This cover closes the side of a worm gearbox, carries one bearing of its hollow output shaft and is a mounting face for the machine. Measure z along the output axis from the box's middle. The housing has a 134 mm bore that ends at a face at z = 42, inside a recess 162.6 mm across, with eight M8 threads on a 149 mm circle, the first at 22.5 degrees. A 6010 bearing (50 x 80 x 16) starts at z = 32 and needs 0.075 mm of end float; a 50 x 72 x 8 shaft seal lies outside it. The machine needs a face at z = 57, a 95 mm spigot to z = 60 and eight M8 threads on 115 mm, the first at 0 degrees. The bearing brings up to 4,700 N radially and 900 N along the axis. Warm oil is inside and wash water outside; 10,000 are needed a year.

The cover has to centre a bearing, seal oil and take the machine's bolts, all on one axis. I die cast it in A380 and turn the seats. A spigot centres it in the housing, with a groove for a 2 mm O-ring. As drawn, at 133.88 mm, the spigot is too loose: its 0.12 mm of play lets the bearing and the machine's spigot sit 0.06 mm off the axis. It must be turned to 133.96 mm, with PLAY taken off once in COVER_CUT and not three times, which leaves at most 0.02 mm. The flange is 162 mm across and 5 mm thick.

The bearing slides in an 80 mm bore up to a shoulder at z = 48.075, which gives the float; the seal's 72 mm bore follows.

Two sets of eight screws share little room, so the outer face is lobed. The machine's threads, 14 mm deep, sit in the lobes. The housing's screws sit in the scallops between them, where their 8 mm heads end at z = 55, 2 mm below the machine's face. Coring behind the lobes and round the bearing keeps the walls even for casting.

The model, in CadQuery:

```python
"""Output cover."""

import math
import cadquery as cq

STOCK = 0.5  # on the machined faces of die castings
DRAFT = 1.5
PLAY = 0.04  # off the diameter of a spigot; COVER_CUT takes it three times, which is too loose and must change
FLOAT = 0.15  # end play of a shaft between its ball bearings
LEAD_IN = 0.6  # at the mouth of a seal's seat
H80 = (80 + 0.01) / 2  # sliding seat of the ball bearing, H7
PITCH, CLEAR = {3: 0.5, 4: 0.7, 5: 0.8, 6: 1, 8: 1.25}, {3: 3.4, 4: 4.5, 5: 5.5, 6: 6.6, 8: 9}  # metric threads and their clearance holes
OUT_FACE, OUT_END, OUT_SPIGOT, OUT_CIRCLE, OUT_THREAD = 57, 60, 95, 115, 14  # worm box 075 output face, 8 x M8
LOBE_R, SCALLOP_AT, SCALLOP_R = 71.5, 77, 15
COVER_SEAT = 42
COVER_TOP = 47
COVER_R = 81
COVER_SPIGOT = 134
COVER_CIRCLE = 149
COVER_GROOVE = (COVER_SPIGOT - 3.1, 36.5, 2.65)  # floor diameter, from z, width
HUB_SHOULDER, OUT_SEAL = 32, (50, 72, 8)
B6010 = (50, 80, 16)


def turned(*profile):
    """A closed (r, z) profile revolved about z."""
    return cq.Workplane("XZ").polyline(profile).close().revolve(360, (0, 0, 0), (0, 1, 0))


def rod(*profile):
    """All between the axis and an open (r, z) profile."""
    return turned((0, profile[0][1]), *profile, (0, profile[-1][1]))


def beyond(profile, way):
    """What a lathe tool takes off: all on one side of a profile, toward +z or -z."""
    far = way * 300
    return turned((profile[0][0], far), *profile, (profile[-1][0], far))


def mouth(r, z, way):
    """The lead-in of a bore that opens at z toward +z or -z, from inside to 1 beyond the face."""
    return [(r, z - way * LEAD_IN), (r + LEAD_IN + 1, z + way)]


def ring(inner, outer, z, long):
    return turned((inner / 2, z), (outer / 2, z), (outer / 2, z + long), (inner / 2, z + long))


def pin(d, long):
    """A drafted boss or core pin, d across at z = 0 and thinner toward z = long."""
    return rod((d / 2, 0), (d / 2 - abs(long) * math.tan(math.radians(DRAFT)), long))


def tapped(d, depth):
    """A blind metric thread along -z, with the rest of its drilled hole."""
    r, end = (d - PITCH[d]) / 2, depth + 1.6 * PITCH[d]
    return turned((0, 0), (d / 2, 0), (d / 2, -depth), (r, -depth), (r, -end), (0, -end - 0.36 * r))


def circle_of(part, diameter, count, start, z=0):
    """Copies of a part on a circle about z."""
    shape = part.val()
    return (
        cq.Workplane("XY", origin=(0, 0, z))
        .polarArray(diameter / 2, start, 360, count)
        .eachpoint(lambda place: shape.moved(place), True)
    )


OUT_FACE_CUT = [(35, OUT_END), (OUT_SPIGOT / 2 - 0.5, OUT_END), (OUT_SPIGOT / 2, OUT_END - 0.5), (OUT_SPIGOT / 2, OUT_FACE), (LOBE_R + 1, OUT_FACE)]
OUT_SHOULDER = HUB_SHOULDER + B6010[2] + FLOAT / 2
OUT_BORE_CUT = [(H80, HUB_SHOULDER - 1), (H80, OUT_SHOULDER), (OUT_SEAL[1] / 2, OUT_SHOULDER), *mouth(OUT_SEAL[1] / 2, OUT_END, 1)]


def face_pockets(top):
    """The drafted pockets between the ribs of the lobed face, from top down to the flange."""
    outline = (
        cq.Sketch()
        .circle(LOBE_R - 3.5)
        .circle(52, mode="s")
        .parray(SCALLOP_AT, 22.5, 360, 8)
        .circle(SCALLOP_R + 3.5, mode="s")
        .reset()
        .parray(OUT_CIRCLE / 2, 0, 360, 8)
        .circle(6.5, mode="s")
        .rect(30, 8, mode="s")  # ribs narrowed beside the threads
        .reset()
        .parray(55.2, 22.5, 360, 8)
        .circle(4, mode="s")
        .reset()
    )
    inset = (top - COVER_TOP) * math.tan(math.radians(2))
    pockets = []
    for face in outline.faces().vals():
        rim = face.outerWire()
        floor = rim.offset2D(-inset, "intersection")[0]
        pockets.append(cq.Solid.makeLoft([rim.translate(cq.Vector(0, 0, top)), floor.translate(cq.Vector(0, 0, COVER_TOP))]))
    return cq.Workplane("XY").newObject(pockets)


def output_face():
    """The lobed face, spigot and bearing boss, as cast."""
    top, end = OUT_FACE + STOCK, OUT_END + STOCK
    lobes = (
        cq.Sketch()
        .circle(LOBE_R)
        .parray(SCALLOP_AT, 22.5, 360, 8)
        .circle(SCALLOP_R - 0.4, mode="s")
        .reset()
    )
    face = (
        cq.Workplane("XY", origin=(0, 0, COVER_TOP))
        .placeSketch(lobes)
        .extrude(top - COVER_TOP, taper=2)
        .cut(face_pockets(top))
        .union(rod((44, HUB_SHOULDER), (44.4, 42.5), (66.5, 42.5), (66.5, COVER_TOP), (48.3, COVER_TOP), (47.9, end)))
        .union(circle_of(rod((6.2, 0), (5.2, -3), (2.5, -5.5)), OUT_CIRCLE, 8, 0, 42.5))  # bosses behind the threads
    )
    slots = (
        cq.Sketch()
        .circle(49)
        .circle(44.5, mode="s")
        .parray(47, 0, 360, 8)
        .rect(8, 2.5, mode="s")
        .reset()
    )
    coring = cq.Workplane("XY", origin=(0, 0, 42.5)).placeSketch(slots).extrude(7.5, taper=3)  # coring round the bearing
    ribs = cq.Workplane("XY").polarArray(41, 0, 360, 4).rect(8, 2.5).extrude(OUT_END - 4)  # ribs across the groove
    groove = turned((39, end), (43.5, end), (43.1, 53), (39.4, 53)).cut(ribs)
    return (
        face.cut(coring)
        .cut(rod((39.6, HUB_SHOULDER), (39.2, 47.5), (35.6, 47.5), (35.2, end)))
        .cut(groove)
        .cut(circle_of(pin(6, -OUT_THREAD), OUT_CIRCLE, 8, 0, top))
    )


COVER_CUT = [(61, 34), (COVER_SPIGOT / 2 - 0.8, 34), ((COVER_SPIGOT - 3 * PLAY) / 2, 34.8), ((COVER_SPIGOT - 3 * PLAY) / 2, COVER_SEAT), (COVER_R + 1, COVER_SEAT)]


def cover_casting():
    flange = turned((62.3, 33.5), (67.4, 33.5), (67.7, COVER_SEAT - STOCK), (COVER_R, COVER_SEAT - STOCK), (COVER_R - 0.2, COVER_TOP - 1),
                    (COVER_R - 1.2, COVER_TOP), (62, COVER_TOP), (62, 42.5))
    coring = (
        cq.Workplane("XY", origin=(0, 0, COVER_SEAT - STOCK))
        .polarArray(69, 0, 360, 8)
        .rect(2.4, 12)
        .extrude(3.5, taper=3)
    )
    return (
        flange.union(output_face())
        .union(circle_of(pin(5.5, 1), 2 * 75.5, 4, 45, COVER_TOP))  # clamping pads
        .cut(coring)  # coring under the lobes
    )


cover_holes = (
    cq.Workplane("XY", origin=(0, 0, COVER_SEAT - 1))
    .polarArray(COVER_CIRCLE / 2, 22.5, 360, 8)
    .circle(CLEAR[8] / 2)
    .extrude(COVER_TOP - COVER_SEAT + 2)
)

cover = (
    cover_casting()
    .cut(beyond(COVER_CUT, -1))
    .cut(rod(*OUT_BORE_CUT))
    .cut(beyond(OUT_FACE_CUT, 1))
    .cut(ring(COVER_GROOVE[0], 140, *COVER_GROOVE[1:]))
    .cut(cover_holes)
    .cut(circle_of(tapped(8, OUT_THREAD), OUT_CIRCLE, 8, 0, OUT_FACE))
)

result = cover
```
